- Front one of five upright boards that fill a wardrobe's side.
- Its front edge stands in a post's groove, 12 wide and 14 deep. Take the bottom of that groove as datum.
- The next board's body starts 104.6 mm from the datum. Its tongue, 8 long and 3.8 thick, points this way at mid-thickness.
- Rails above and below have grooves of the same size, 1,643 apart from bottom to bottom.
- Two cross rails touch the inner face, centred 945 and 1,604 above the lower groove's bottom.
- A spot of glue at the middle of each end is the only fixing.
- It meets knees and suitcases, and air that is dry in winter and damp in summer.
- 1,000 a year.

Width is what changes with the seasons, so the free space is shared out on both sides. The board is pine, 101.6 mm wide, and grows about 1.1 mm in a year. Held at its middle, it moves half of that each way. It has 1 mm at the bottom of the post's groove and 2 mm to the next board.

Its front edge is plain, since the post's groove takes the full 11.8 mm thickness. The other edge has a groove 4 wide and 8 deep for the neighbour's tongue, which keeps the joint closed to light as the gap opens and shuts.

At 1,642 long it has 1 mm of room between the rails. One moulded section and two saw cuts make it.

CAD program (FreeCAD, mm):

```python
"""Side front board, drawn lying down: x runs along the grain, and the origin is the middle of the board.

Its plain front edge faces -y; the bottom of the post's groove, the brief's datum, is at y = -51.8.
"""

import FreeCAD as App
import Part
from FreeCAD import Vector

HEIGHT = 1900
DEPTH = 580
FIT = 0.2
LEG_H = 105
BASE_T = 30
TOP_T = 20
FLOOR, CEILING = LEG_H + BASE_T, HEIGHT - TOP_T
POST_H = CEILING - FLOOR
POST_D = 45
BOARD_GAP = 2
END_ROOM = 1
TONGUE_L = 8
SIDE_RAIL_H = 65
SIDE_T = 12
SIDE_GROOVE_D = 14
SIDE_BOARDS = 5
SIDE_TONGUE_T = 4
SIDE_L = DEPTH - 2 * POST_D
SIDE_PITCH = (SIDE_L + 2 * SIDE_GROOVE_D) / SIDE_BOARDS
SIDE_BOARD_L = POST_H - 2 * (SIDE_RAIL_H - SIDE_GROOVE_D) - END_ROOM
length = SIDE_BOARD_L
pitch = SIDE_PITCH
thick = SIDE_T - FIT
groove = SIDE_TONGUE_T

width = pitch - BOARD_GAP
board = Part.makeBox(length, width, thick, Vector(-length / 2, -width / 2, -thick / 2))
slot = Part.makeBox(length, TONGUE_L, groove, Vector(-length / 2, width / 2 - TONGUE_L, -groove / 2))
result = board.cut(slot)
Part.show(result)
```
